A centrifuge rotor sits on a tapered motor shaft and is driven by friction alone. One central screw must press it on. Laboratory staff undo it by hand to take the rotor out for cleaning.

- The screw's seat is the flat floor of a well in the rotor, 22 mm wide and 20 mm deep. The screw must stay below the well's top.
- From the seat, an 8.5 mm bore leads down. The shaft's end lies 10 mm below the seat and has an M8 thread 18 mm deep.
- The taper needs about 4.7 kN of pull. Staff tighten to 7.5 N m with a hand tool from above.
- The rotor is steel and is removed many times over a life of 50,000 runs.
- Spilt samples and 70% ethanol reach the screw.
- Yearly need: 800.

With usual friction, 7.5 N m on an M8 thread gives 7.5 / (0.2 x 0.008) = 4.7 kN, which is the pull asked for.

The shank is 22 mm long. About 11 mm of full thread engages the shaft, 1.4 times the diameter, and 6 mm of the tapped hole stays free, so the screw cannot bottom before it clamps. The top 6 mm are relieved to 6.2 mm. That is the thinnest section: 4,700 / 30 = 157 MPa, plus the twist of tightening.

A 17 mm flange spreads the pull over the seat at about 28 MPa, so repeated tightening does not dig into the rotor. It leaves 2.5 mm all round in the well.

Above it stands an 8 mm hexagon, 9 mm tall. An outside hexagon holds no spilt liquid, as a socket would, and is easy to wipe. Its top is 8 mm below the well's edge.

I turn it from 17-4PH stainless bar and mill the hexagon. This steel resists the samples and is much stronger than common stainless grades, which matters for a thread used so often.

The part in CadQuery (millimetres):

```python
"""Rotor screw."""

import math

import cadquery as cq

SCREW_HEX = 8
SCREW_PROFILE = [(3.2, -22), (4, -21.2), (4, -6), (3.1, -6), (3.1, 0), (8.5, 0), (8.5, 3), (5, 3), (5, 12)]


def turned(profile):
    """A profile of (r, z) corners, closed on the axis and revolved about z."""
    return (
        cq.Workplane("XZ")
        .polyline([(0, profile[0][1]), *profile, (0, profile[-1][1])])
        .close()
        .revolve(360, (0, 0), (0, 1))
    )


hex_head = (
    cq.Workplane("XY")
    .polygon(6, SCREW_HEX / math.cos(math.pi / 6))
    .extrude(SCREW_PROFILE[-1][1])
)
screw = turned(SCREW_PROFILE[:-2]).union(hex_head)

result = screw
```
